Job: carry the worm wheel of a right-angle gearbox and pass 20 Nm to a plugged-in 14 mm shaft. Positions count along the axis from the middle of the wheel's teeth.

- Wheel: bore 26 H6, from -9 to +7 mm, with a keyway for a 6 x 6 x 14 key. It reverses constantly and may have no play.
- Two taper roller bearings, 25 mm bore, 15 mm wide, inner ends at ±9 mm.
- Lip seals for a 25 mm shaft between 26 and 33 mm on both sides.
- A shrink disc, 14.5 mm wide, from +35 mm; it squeezes a 16 mm outside onto the 14 mm shaft.
- The plugged-in shaft enters from the disc's end in one use. In the other it comes from the far end, at -33.5 mm, and runs right through.

The gearbox is oil-filled. 100 a year.

Play-free reversal settles the wheel's seat: it is ground to 26.035 mm and the warmed wheel shrinks on. Friction should carry the 20 Nm, an estimate still to be tested, and the key is a reserve. A 31 mm collar stops the wheel at +7 mm and one bearing at +9 mm.

Quenched and tempered 42CrMo4 suits the thin sections. The keyseat leaves 2 mm over the bore, and the nose under the shrink disc is 1 mm thick, so that the disc can close it. At 20 Nm the nose sees 16 × 20,000 × 16 / (π × (16⁴ - 14⁴)) = 60 MPa in shear.

The keyseat is cut out to 14 mm radius, because the wheel's seat stands at 13.0175 mm. A cut that ended at the nominal 13 mm would leave a skin of about 0.02 mm over the middle of the slot.

The bore is 14 mm only over the last 30 mm, where the disc needs a close fit. Behind that it is 15 mm, so a shaft from the far end slides in freely. The part is turned from both ends, then ground outside and in for bearings, seals and fit.

The model, in build123d:

```python
"""Hollow shaft."""

from build123d import *

TAPER_SEAT = 0.02  # a taper roller bearing's press, m6 and N7
WHEEL_SEAT = 0.035  # added to the seat on which a worm wheel is shrunk, so that it has no play on reversal
EDGE = 0.5  # lead-in and edge chamfer
CASE_H = 68
COVER_T = 8
COVER_RECESS, COVER_SHIM = 9, 0.5  # the recess for each of the gearbox's two covers, and the shim under the cover's flange
COVER_SEAT = CASE_H / 2 - COVER_RECESS
COVER_Z = COVER_SEAT + COVER_SHIM
COVER_TOP = COVER_Z + COVER_T
TAPER_BEARING = (25, 47, 15)
TAPER_Z = 9
WHEEL_W = 14
WHEEL_BORE = 26
KEY = 6
KEY_L = 14
KEY_DEEP = 3.5
KEY_Z = -1
SHAFT_D, PILOT_D = 14, 15  # the bore at the disc's end, and behind that
HOLLOW_COLLAR, HOLLOW_NOSE, HOLLOW_TOP = 31, 16, 50
SHRINK_Z = 35
SHRINK_SEAT = 30  # so much of the bore has the close fit that a shrink disc asks for


def contour(corners):
    """The (radius, z) points of a turned section from its corners (diameter, z) or (diameter, z, chamfer)."""
    spots, points = [Vector(c[0] / 2, c[1]) for c in corners], []
    for k, corner in enumerate(corners):
        if len(corner) == 2:
            points.append(spots[k])
        else:
            points += [spots[k] + (spots[j % len(spots)] - spots[k]).normalized() * corner[2] for j in (k - 1, k + 1)]
    return [(p.X, p.Y) for p in points]


def half_section(corners):
    with BuildSketch(Plane.XZ) as section:
        Polygon(*contour(corners), align=None)
    return section.sketch


def hollow_shaft_corners():
    journal, seat, step = TAPER_BEARING[0] + TAPER_SEAT, WHEEL_BORE + WHEEL_SEAT, HOLLOW_TOP - SHRINK_SEAT
    return [(journal - 1.5, -COVER_TOP), (journal, 1.5 - COVER_TOP), (journal, -TAPER_Z), (seat, 1.5 - TAPER_Z), (seat, WHEEL_W / 2), (HOLLOW_COLLAR, WHEEL_W / 2), (HOLLOW_COLLAR, TAPER_Z),
            (journal, TAPER_Z), (journal, SHRINK_Z - 2), (journal - 2, SHRINK_Z), (HOLLOW_NOSE, SHRINK_Z), (HOLLOW_NOSE, HOLLOW_TOP), (SHAFT_D, HOLLOW_TOP, EDGE), (SHAFT_D, step),
            (PILOT_D, step), (PILOT_D, -COVER_TOP, EDGE)]


with BuildPart() as shaft:
    revolve(half_section(hollow_shaft_corners()), axis=Axis.Z)
    with BuildSketch(Plane.YZ.offset(WHEEL_BORE / 2 - KEY_DEEP)):
        with Locations((0, KEY_Z)):
            SlotOverall(KEY_L, KEY, rotation=90)
    extrude(amount=KEY_DEEP + 1, mode=Mode.SUBTRACT)  # runs out past the wheel's seat, which is larger than the wheel's bore

result = shaft.part
```
